- A light cover that glows evenly round a rear corner of a mobile robot, left and right.
- Datum: the centre of the corner's radius, on the shell's top rim.
- Rim: flat from radius 64 to 48 mm, continuing straight along side and tail. It must also hold an LED strip, 6 mm thick and 12 mm high, behind the lens.
- Neighbouring dark bars end 67.3 mm toward the robot's middle and 46.3 mm toward its front.
- Screws, M4, come up through the rim: 45 mm toward the middle and 59 mm back; 59 mm outward and 24 mm forward.
- A deck cover hides everything from 16 mm above the rim; a plate lies 25 mm up.
- Wiped with wet cloths. One shape for both sides is wanted.
- 400 a year.

Light must spread before it leaves, so the lens is solid light-diffusing acrylic, routed from plate. At 400 a year a mould isn't needed for a plain bar.

The rim offers 16 mm and the LED strip takes 6, so the lens is 10 mm thick, with its outer face at radius 64 mm and its inner face at 54 mm. It is 20 mm high and lies on 1 mm of tape. The upper 5 mm stand behind the deck cover's edge, so no open line shows, and 4 mm remain to the plate.

Both ends are cut square, 0.3 mm from the dark bars.

The lens has no threads. A steel M4 screw up through the rim would stand between the LED strip and the outer face, and with only 3 mm of acrylic before it, it would show as a dark stripe about 4 mm wide. White double-sided acrylic foam tape, 1 mm thick, holds the lens to the rim instead. A straight tape 10 mm wide doesn't lie flat round the corner, so it is cut from sheet to the lens's outline. The lens weighs only 50 g, and the tape has some 20 cm2 to hold it by.

The shell's designer is asked to leave out the brief's two M4 screws, and their holes in the rim, at each rear corner.

The lens is the same from above and below, and turned over it fits the other corner. The tape goes on the face that then lies below.

CAD program (FreeCAD, mm):

```python
"""Rear lens, placed as on the robot's left. The origin is the robot's middle, at half the lens's height; x points to the left, y to the tail.
The brief's datum, the centre of the corner's radius on the rim, is at (210, 330, -11), under 1 mm of tape."""

import math

import FreeCAD as App
import Part
from FreeCAD import Vector

WIDTH, LENGTH = 560, 800
CORNER_R = 70
BAND_IN = 6
LENS_T = 10
BAND_H = 20
LENS_X, LENS_REAR_Y = 143, 284               # where the corner lights end
HALF = WIDTH / 2

z = -BAND_H / 2
corner = Vector(HALF - CORNER_R, LENGTH / 2 - CORNER_R, z)
outer_r = CORNER_R - BAND_IN
inner_r = outer_r - LENS_T


def on_corner(radius, angle):
    """The point at that angle on an arc round the corner's centre."""
    a = math.radians(angle)
    return corner + Vector(radius * math.cos(a), radius * math.sin(a), 0)


outer_side, outer_tail = on_corner(outer_r, 0), on_corner(outer_r, 90)
inner_side, inner_tail = on_corner(inner_r, 0), on_corner(inner_r, 90)
outer_front = Vector(outer_side.x, LENS_REAR_Y, z)
inner_front = Vector(inner_side.x, LENS_REAR_Y, z)
outer_end = Vector(LENS_X, outer_tail.y, z)
inner_end = Vector(LENS_X, inner_tail.y, z)

strip = Part.Wire([
    Part.LineSegment(outer_front, outer_side).toShape(),
    Part.Arc(outer_side, on_corner(outer_r, 45), outer_tail).toShape(),
    Part.LineSegment(outer_tail, outer_end).toShape(),
    Part.LineSegment(outer_end, inner_end).toShape(),
    Part.LineSegment(inner_end, inner_tail).toShape(),
    Part.Arc(inner_tail, on_corner(inner_r, 45), inner_side).toShape(),
    Part.LineSegment(inner_side, inner_front).toShape(),
    Part.LineSegment(inner_front, outer_front).toShape(),
])

result = Part.Face(strip).extrude(Vector(0, 0, BAND_H))
Part.show(result)
```
